- The length of a floor track's cable duct where the cables leave sideways.
- Cables: three of 24 mm, one of 28 and two hoses of 12 run along the duct and swing out through one side at 45°.
- Datum: middle of this length, y along the track, heights from the duct's underside.
- Adjoining lengths: 100 × 100 mm outside, open on top, with joints at y = ±750. Flat splice plates on both walls, outside at y = −750 and inside at +750, take M6 screws 60 mm from each joint, at heights 30 and 65.
- Support: one frame rung, M6 screw at y = 25 on the centre line.
- Lid: lies over the top and reaches 15 mm down outside.
- Exit: on the −x side, between y = −600 and −280. A rubber edge strip lines it.
- Shop floor, dust, no load but the cables.
- 40 a year.

This is a plain open channel with one large window, so I cut it by laser and fold it twice from 1.5 mm galvanised sheet. The zinc protects it without paint. It is 1,499 mm long, which leaves a 1 mm gap at the joints.

The six lines are 124 mm wide side by side. They leave at 45° and so take up 175 mm of the wall; with room between them, the window is 280 mm long. Its height of 44 mm passes the 28 mm cable with the edge strip fitted. It sits at mid-height with 28 mm of wall above and below. The upper band keeps the wall stiff and leaves 13 mm between window and lid. Corners of radius 20 let the rubber strip follow the edge.

Each wall has four upright slots of 7 × 22 mm at each end; two take the splice screws and allow for lengths that sit high or low. One hole in the floor takes the rung's screw.

CAD program (build123d, mm):

```python
"""Outlet duct."""

import math
from collections import namedtuple
from functools import cache
from build123d import *

PITCH = {3: 0.5, 4: 0.7, 6: 1, 8: 1.25, 10: 1.5, 12: 1.75, 16: 2, 20: 2.5, 24: 3}
CLEARANCE = {3: 3.2, 4: 4.5, 6: 6.6, 8: 9, 10: 11, 12: 13.5, 16: 17.5, 20: 22, 24: 25}
HEAD = {3: 5.5, 4: 7, 6: 10, 8: 13, 10: 16, 12: 18, 16: 24, 20: 30, 24: 36}  # ISO 4762
CLINCH = {4: (5.4, 7.9, 2), 6: (8.7, 11, 4)}  # self-clinching nuts: shank, body, height
CENTRE = [(0, 0)]
CUT = Mode.SUBTRACT
Holes = namedtuple("Holes", "kind on spots size depth through sink face", defaults=(0,))
Fold = namedtuple("Fold", "t length corners")  # corners of the sheet's middle line


def facing(way, x=0, y=0, z=0, clock=0):
    """A plane through a point that looks along an axis, turned about it by clock."""
    normal = Vector(*(float(way[0] + "1") * (way[1] == c) for c in "xyz"))
    across = Vector(0, normal.X, 0) if way[1] == "x" else Vector(1, 0, 0)
    return Plane((x, y, z), across.rotate(Axis((0, 0, 0), normal), clock), normal)


def grid(xs, ys):
    return [(x, y) for x in xs for y in ys]


def row(pitch, count, middle=0):
    return [middle + pitch * (k - (count - 1) / 2) for k in range(count)]


def clear(on, spots, size, depth, sink=0, face=0):
    return Holes("clear", on, spots, size, depth, True, sink, face)


TRACK_LENGTH = 7900
CROSS_SCREWS = (-25, 25)
STATIONS = row(1250, 7, TRACK_LENGTH / 2)  # cross members and feet
DUCT_LENGTH, DUCT_COUNT = 1500, 5  # five lengths, with splice plates inside and outside by turns
DUCT_SIZE = 100
DUCT_GAP = 1
DUCT_YS = row(DUCT_LENGTH, DUCT_COUNT, TRACK_LENGTH / 2)
OUTLET_DUCT_Y = DUCT_YS[2]
DUCT = Fold(1.5, DUCT_LENGTH - DUCT_GAP, [(-49.25, DUCT_SIZE), (-49.25, 0.75), (49.25, 0.75), (49.25, DUCT_SIZE)])
DUCT_SCREW_YS = [y + math.copysign(CROSS_SCREWS[1], TRACK_LENGTH / 2 - y) for y in STATIONS]
DUCT_SLOT, DUCT_SLOTS, DUCT_OUTLET = (7, 22), grid((25, 60), (30, 65)), (-440, 50, 280, 44)  # the slots count from a joint


def duct_holes(*middles):
    """The screws of a duct that lies about each of these places."""
    return clear(facing("+z", z=DUCT.t), [(0, y - middle) for middle in middles for y in DUCT_SCREW_YS if abs(y - middle) < DUCT.length / 2], 6, DUCT.t)


def outline(on, corners):
    """A sketch through corners; a corner's third number rounds it."""
    spots = [Vector(*c[:2]) for c in corners]
    runs = []
    for k, corner in enumerate(corners):
        at, radius = spots[k], corner[2] if len(corner) > 2 else 0
        a, b = (spots[k - 1] - at).normalized(), (spots[(k + 1) % len(spots)] - at).normalized()
        half = math.radians(a.get_angle(b)) / 2
        back = radius / math.tan(half)
        runs.append([at + a * back, at + (a + b).normalized() * (radius / math.sin(half) - radius), at + b * back] if radius else [at])
    with BuildSketch(on) as sketch:
        with BuildLine():
            for run, following in zip(runs, runs[1:] + runs[:1]):
                if len(run) == 3:
                    ThreePointArc(*run)
                if (following[0] - run[-1]).length > 1e-6:
                    Line(run[-1], following[0])
        make_face()
    return sketch.sketch


def prism(on, corners, z0, z1, mode=Mode.ADD):
    extrude(outline(on.offset(z0), corners), z1 - z0, dir=on.z_dir, mode=mode)


def turned(profile, on=Plane.XY, mode=Mode.ADD):
    """Revolves corners (radius, height) about the plane's normal."""
    revolve(outline(Plane(on.origin, on.x_dir, -on.y_dir), profile), Axis(on.origin, on.z_dir), mode=mode)


def pad(width, height, z0, z1, on=Plane.XY, spots=CENTRE, radius=0, mode=Mode.ADD):
    with BuildSketch(on.offset(z0)) as sketch:
        with Locations(*spots):
            RectangleRounded(width, height, radius) if radius else Rectangle(width, height)
    extrude(sketch.sketch, z1 - z0, dir=on.z_dir, mode=mode)


def bend_radius(t):
    return t if t < 6 else 1.25 * t


def folded(fold, on=Plane.XZ, radius=None):
    """Sheet with square bends, as long to one side of the plane as to the other."""
    spots, radius = [Vector(*c) for c in fold.corners], radius or bend_radius(fold.t)
    ways = [(b - a).normalized() for a, b in zip(spots, spots[1:])]
    skins = {1: [], -1: []}
    for at, before, after in zip(spots, [Vector()] + ways, ways + [Vector()]):
        turn = before.cross(after).Z
        for side, skin in skins.items():
            corner = at + Vector(0, 0, side).cross(before + after) * (fold.t / 2)
            skin.append((corner.X, corner.Y, (radius + fold.t * (turn * side < 0)) * abs(turn)))
    prism(on, skins[1] + skins[-1][::-1], -fold.length / 2, fold.length / 2)


def drill_size(holes):
    """Diameter and full depth of the drill that starts these holes."""
    if holes.kind == "clear":
        return CLEARANCE[holes.size], holes.depth + 1
    if holes.kind == "clinch":
        return CLINCH[holes.size][0], holes.depth + 1
    if holes.kind == "ream":
        return round(holes.size - 0.2, 1) if holes.size < 13 else math.ceil(2 * holes.size - 1) / 2, holes.depth + (1 if holes.through else 0.55)
    return round(holes.size - PITCH[holes.size], 1), holes.depth + (1 if holes.through else 2 * PITCH[holes.size])


def sink_size(holes):
    return holes.face or HEAD[holes.size] + (2 if holes.size > 8 else 1)


def drilled(*patterns):
    for holes in patterns:
        d, depth = drill_size(holes)
        radius = d / 2 if holes.kind in ("clear", "clinch") else holes.size / 2
        top = [(0, holes.sink + 1), (sink_size(holes) / 2, holes.sink + 1), (sink_size(holes) / 2, 0), (radius, 0)] if holes.sink else [(0, 0.5), (radius, 0.5)]
        if holes.face and not holes.sink:
            top = [(0, 0.5), (holes.face / 2 + 0.5, 0.5), (radius, radius - holes.face / 2)]
        end = [(radius, -depth), (0, -depth)] if holes.through else [(radius, -holes.depth), (d / 2, -holes.depth), (d / 2, -depth), (0, -depth - 0.3 * d)]
        with BuildPart(mode=Mode.PRIVATE) as hole:
            turned(top + end)
        with Locations(*[holes.on.location * Pos(x, y) for x, y in holes.spots]):
            add(hole.part, mode=CUT)


def duct(*middles):
    folded(DUCT)
    pad(*DUCT_SLOT, -DUCT_SIZE, DUCT_SIZE, Plane.YZ, [(way * (DUCT_LENGTH / 2 - y), z) for y, z in DUCT_SLOTS for way in (1, -1)], 3, CUT)
    drilled(duct_holes(*middles))


@cache
def make_outlet_duct():
    with BuildPart() as part:
        duct(OUTLET_DUCT_Y)
        pad(*DUCT_OUTLET[2:], -DUCT_SIZE, 0, Plane.YZ, [DUCT_OUTLET[:2]], 20, CUT)
    return part.part


result = make_outlet_duct()
```
